A 30 mm corrugated conduit runs up the outside of a robot's lower arm. As the joints move, it slides lengthwise and sways. Design the piece that keeps it near the arm without gripping it.

- Seat: a milled strip along the arm, 20 mm wide and 150 mm long with round ends, the datum for height. Two M5 threads in it, 130 mm apart, 6 mm deep.
- Beside the strip the arm's surface rises, to as much as 7 mm above the seat at 23 mm from the middle.
- The conduit's axis passes about 49 mm above the seat and may wander 8 mm sideways.
- Load: side pull of the conduit, some 100 N. Spatter.
- No edge may chafe the conduit.
- 300 a year, with little money for tooling.

The conduit needs a smooth mouth that widens both ways. That is hard to fold or mill, but easy for a sand core, and a pattern is affordable at 300 a year. A356 casts well and is light on a moving arm.

The tunnel is 48 x 52 mm at its middle, so a 30 mm conduit has 9 mm on either side, and it flares toward both ends. A sharp edge at the mouths would still chafe the conduit when it sways and lies aslant, so both have a radius of 3 mm all round. The wall over the top is 8 mm thick at the middle. That is ample for 100 N, and leaves metal for spatter and knocks.

The foot is a bar 19 mm wide, which fits the milled strip. The body starts 8 mm above the seat and so clears the arm's raised flanks by 1 mm. Only the seat and the spots under the two screw heads are faced. Two 5.5 mm holes, 130 mm apart, lie beyond the body's ends, where a key reaches them; 4 mm of metal stays under each head.

CAD program (build123d, mm):

```python
"""Conduit guide. The seat is y = 0, and heights above it count toward -Y. The arm runs along Z; the origin is midway between the screws."""

import math
from bisect import bisect
from dataclasses import dataclass
from functools import cache
from itertools import accumulate
from build123d import *

X, Y, Z = Vector(1, 0, 0), Vector(0, 1, 0), Vector(0, 0, 1)


@dataclass
class Cut:
    """A machined feature. way points out of the metal, and at lists places on its finished face.
    tap, drill, ream: holes of d and depth, under a spot face or counterbore of diameter spot that clears the height above.
    bore: a round seat with a lead-in. spot, face: a small or a large round face of d.
    flat: the rectangle between two corners. track: a cutter's way. cored: the hole that is there before."""

    name: str
    kind: str
    way: Vector
    at: list
    d: float
    depth: float = 0
    above: float = 0
    spot: float = 0
    cored: float = 0
    through: bool = False
    fit: bool = False
    pitch: float = 0

    def __post_init__(self):
        self.pitch = self.pitch or PITCH.get(self.d)


def frame(at, way, x=None):
    """A place whose z points along way."""
    return Plane(origin=at, z_dir=way, x_dir=x or (Y if abs(Vector(way).X) > 0.9 else X)).location


def polar(r, angle):
    return r * math.cos(math.radians(angle)), r * math.sin(math.radians(angle))


DRAFT = 1.5
STOCK = 3
LEAD = 0.5  # lead-in chamfer of seats and spigots
DRILL_POINT = math.tan(math.radians(20)) / 2  # of a 140 degree drill, as a share of its diameter
PITCH = {3: 0.5, 4: 0.7, 5: 0.8, 6: 1, 8: 1.25, 10: 1.5, 12: 1.75, 14: 1.5, 25: 1.5, 32: 1.5}
GUIDE_SCREWS = 130
GUIDE = [(-74, -29, 29, -31, 31, 4.5), (-64, -33, 33, -35, 35, 5), (-48, -42, 42, -37, 37, 5.5), (-34, -50, 50, -38, 38, 6), (-8, -52, 52, -39.5, 39.5, 7)]
GUIDE_TUNNEL = [(-60, -35, 35, -76, -14, 3), (-30, -29, 29, -69, -14, 3), (0, -24, 24, -66, -14, 3), (30, -29, 29, -69, -14, 3), (60, -35, 35, -76, -14, 3)]
GUIDE_TAB = (19, 9)
GUIDE_MOUTH = 3  # radius round both mouths of the tunnel, against chafing
GUIDE_CUTS = [Cut("seat", "flat", Y, [(-20, 0, -95), (20, 0, 95)], 40, above=STOCK),
              Cut("screw holes", "drill", -Y, [(0, -4, s * GUIDE_SCREWS / 2) for s in (-1, 1)], 5.5, 4, 6, 10, through=True)]


def arc(start, end, centre, r):
    """The arc from start to end about centre: anticlockwise if r is positive."""
    a, b = (math.atan2(p.Y - centre.Y, p.X - centre.X) for p in (start, end))
    sweep = (b - a) % math.tau if r > 0 else -((a - b) % math.tau)
    return Edge.make_three_point_arc(start, centre + Vector(*polar(abs(r), math.degrees(a + sweep / 2))), end)


def tangents(circles):
    """The straight runs between circles (u, v, r) that are passed anticlockwise; a negative r is a hollow."""
    runs = []
    for (u0, v0, r0), (u1, v1, r1) in zip(circles, circles[1:] + circles[:1]):
        out = math.degrees(math.atan2(v1 - v0, u1 - u0) - math.acos((r0 - r1) / math.hypot(u1 - u0, v1 - v0)))
        runs.append((Vector(u0, v0) + Vector(*polar(r0, out)), Vector(u1, v1) + Vector(*polar(r1, out))))
    return runs


def contour(circles, grow=0):
    """The closed outline round circles, grown outward."""
    circles = [(u, v, r + grow) for u, v, r in circles]
    if len(circles) == 1:
        return Wire.make_circle(circles[0][2], Plane((*circles[0][:2], 0)))
    runs, edges = tangents(circles), []
    for k, (u, v, r) in enumerate(circles):
        edges += [arc(runs[k - 1][1], runs[k][0], Vector(u, v), r)] if r else []
        edges.append(Edge.make_line(*runs[k]))
    return Wire(edges)


def corners(points):
    """The circles that round the corners (u, v, r) of an anticlockwise polygon; r may be left off."""
    circles = []
    for k, (u, v, *r) in enumerate(points):
        here = Vector(u, v)
        a, b = ((Vector(p[:2]) - here).normalized() for p in (points[k - 1], points[(k + 1) % len(points)]))
        centre = here + (a + b).normalized() * (r[0] / math.sin(math.acos(a.dot(b)) / 2)) if r else here
        circles.append((centre.X, centre.Y, math.copysign(r[0], b.cross(a).Z) if r else 0))
    return circles


def prism(circles, plane, h0, h1, grow=0):
    """An outline extruded square from h0 to h1 over a plane."""
    return Solid.extrude(plane.offset(h0) * Face(contour(circles, grow)), plane.z_dir * (h1 - h0))


def drafted(circles, plane, h0, h1, edge=0, draft=DRAFT):
    """An outline drawn from h0 to h1 with draft: widest in the plane, and true to size at its farther end. edge rounds the ends."""
    slope, far = math.tan(math.radians(draft)), max(-h0, h1)
    solid = Solid.make_loft([plane.offset(h) * contour(circles, slope * (far - abs(h))) for h in sorted({h0, 0, h1})], ruled=True)
    rims = [e for e in solid.edges() if any(h and all(abs(plane.to_local_coords(e @ t).Z - h) < 1e-4 for t in (0, 1)) for h in (h0, h1))]
    return solid.fillet(edge, rims) if edge else solid


def spun(profile, place=Location()):
    """A solid of revolution about the z of a place, from anticlockwise corners (r, z, radius)."""
    return place * Solid.revolve(Plane.XZ * Face(contour(corners(profile))), 360, Axis.Z)


def side(y):
    """The upright plane at y: u is x, v is z, and heights count toward -y."""
    return Plane.XZ.offset(-y)


def section(x, y0, y1, z0, z1, n, mid, slope):
    """A rounded section across X. n: 2 an ellipse, 6 nearly square, above and below mid; both halves lean in by slope."""
    y, half, edges = (y0 + y1) / 2, (y1 - y0) / 2, []
    for high, power in zip((z1 - mid, z0 - mid), n):
        lean = slope * abs(high)
        turns = [k * math.pi / 200 for k in range(201)]
        rise = [abs(math.sin(t)) ** (2 / power) if 0 < k < 200 else 0 for k, t in enumerate(turns)]
        fine = [(x, y + (half - lean * r) * math.copysign(abs(math.cos(t)) ** (2 / power), math.cos(t)), mid + high * r) for t, r in zip(turns, rise)]
        run = [0, *accumulate(map(math.dist, fine, fine[1:]))]
        spots = [(bisect(run, s := run[-1] * k / 12) - 1, s) for k in range(1, 12)]
        between = [Vector(fine[i]) + (Vector(fine[i + 1]) - Vector(fine[i])) * ((s - run[i]) / (run[i + 1] - run[i])) for i, s in spots]
        ways = [Vector(0, -lean, way * high).normalized() * (run[-1] / 12) for way in (1, -1)]
        edges.append(Edge.make_spline([Vector(fine[0]), *between, Vector(fine[-1])], ways, parameters=list(range(13)), scale=False))
    return Wire(edges)


def even(rows, count):
    """Rows at even steps, on curves that pass through the given ones and never overshoot them."""
    steps = [math.hypot(b[0] - a[0], max(abs(v - u) for u, v in zip(a[1:5], b[1:5]))) for a, b in zip(rows, rows[1:])]
    rates = [[(v - u) / h for u, v in zip(a, b)] for a, b, h in zip(rows, rows[1:], steps)]
    slopes = [rates[0], *([2 * p * q / (p + q) if p * q > 0 else 0 for p, q in zip(a, b)] for a, b in zip(rates, rates[1:])), rates[-1]]
    for i in range(count):
        s, k = i * sum(steps) / (count - 1), 0
        while k < len(steps) - 1 and s > steps[k]:
            s, k = s - steps[k], k + 1
        t, h = s / steps[k], steps[k]
        yield [(1 + 2 * t) * (1 - t) ** 2 * a + t * (1 - t) ** 2 * h * p + t * t * (3 - 2 * t) * b + t * t * (t - 1) * h * q
               for a, b, p, q in zip(rows[k], rows[k + 1], slopes[k], slopes[k + 1])]


def body(rows, along, wall=0, parting=None, count=20):
    """A smooth loft through rows along Y (y, z0, z1, x0, x1, n) or Z (z, x0, x1, y0, y1, n); with wall, the room inside it."""
    rows = [(*r[:5], *(r[5] if isinstance(r[5], tuple) else (r[5], r[5]))) for r in rows]
    if wall:
        near = [(rows[max(k - 1, 0)], rows[min(k + 1, len(rows) - 1)]) for k in range(len(rows))]
        slopes = [(b[2] - b[1] - a[2] + a[1]) / (b[0] - a[0]) / 2 for a, b in near]
        rows = [(r[0] + wall * s / math.hypot(1, s), r[1] + wall, r[2] - wall, r[3] + wall, r[4] - wall, *r[5:]) for r, s in zip(rows, slopes)]
    plane = Plane((0, 0, 0), along, Y if along == Z else X)
    slope = math.tan(math.radians(2 * DRAFT)) if parting else 0
    return Solid.make_loft([plane * section(*r[:5], r[5:], parting or (r[3] + r[4]) / 2, slope) for r in even(rows, count)])


def hole_depths(cut):
    """A hole's drill, how deep its full diameter goes, and how deep its tap or reamer goes."""
    if cut.kind == "tap":
        tapped = cut.depth + 2.5 * cut.pitch * cut.through
        return round(cut.d - cut.pitch + 0.01, 1), tapped + 2 * cut.pitch, tapped
    if cut.kind == "ream":
        return cut.d - 0.2, cut.depth + 1 + cut.through, cut.depth + cut.through
    return cut.d, cut.depth + cut.through, 0


def cutters(cut):
    """The solids that a machined feature takes away."""
    r, top = cut.d / 2, cut.above + 0.2
    place = frame(cut.at[0], cut.way)
    flat = [Plane(place).to_local_coords(Vector(p)) for p in cut.at]
    if cut.kind == "flat":
        (u0, u1), (v0, v1) = sorted(p.X for p in flat), sorted(p.Y for p in flat)
        ends = dict.fromkeys((round(u, 3), round(v, 3), r) for u, v in ((u0 + r, v0 + r), (u1 - r, v0 + r), (u1 - r, v1 - r), (u0 + r, v1 - r)))
        return [prism(list(ends), Plane(place), 0, top)]
    if cut.kind == "track":
        legs = [prism([(a.X, a.Y, r), (b.X, b.Y, r)], Plane(place), 0, top) for a, b in zip(flat, flat[1:])]
        return [legs[0].fuse(*legs[1:])] if legs[1:] else legs
    if cut.kind == "face":
        inner = max(min(cut.cored / 2, r - 20), 0)
        return [spun([(inner, 0), (r, 0), (r, top), (inner, top)], place)]
    if cut.kind in ("bore", "spot"):
        profile = [(0, -cut.depth), (r, -cut.depth), *([(r, -LEAD), (r + LEAD + top, top)] if cut.fit else [(r, top)])]
    else:
        drill, drilled, sized = hole_depths(cut)
        profile = [(0, -drilled - DRILL_POINT * drill * (cut.kind == "ream")), (drill / 2, -drilled)]
        profile += [(drill / 2, -sized), (r, -sized)] if sized else []
        profile += [(r, 0), (cut.spot / 2, 0), (cut.spot / 2, top)] if cut.spot else [(r, top)]
    tool = spun([*profile, (0, top)])
    return [frame(p, cut.way) * tool for p in cut.at]


def machine(cuts):
    """Takes machined features out of the part that is being built."""
    add([tool for cut in cuts for tool in cutters(cut)], mode=Mode.SUBTRACT)


@cache
def conduit_guide_form():
    wide, thick = GUIDE_TAB
    with BuildPart() as form:
        add(body(GUIDE, Y, count=10))
        add(drafted([(0, s * GUIDE_SCREWS / 2, wide / 2) for s in (-1, 1)], side(1 - thick), -1 - thick, 1))
    return form.part


def conduit_guide_core():
    return body(GUIDE_TUNNEL, Z, count=9)


with BuildPart() as guide:
    add(conduit_guide_form())
    add(conduit_guide_core(), mode=Mode.SUBTRACT)
    fillet([e for e in guide.edges() if abs((e @ 1).Y - (e @ 0).Y) > 20], GUIDE_MOUTH)  # only the mouths' edges climb so far
    machine(GUIDE_CUTS)

result = guide.part
```
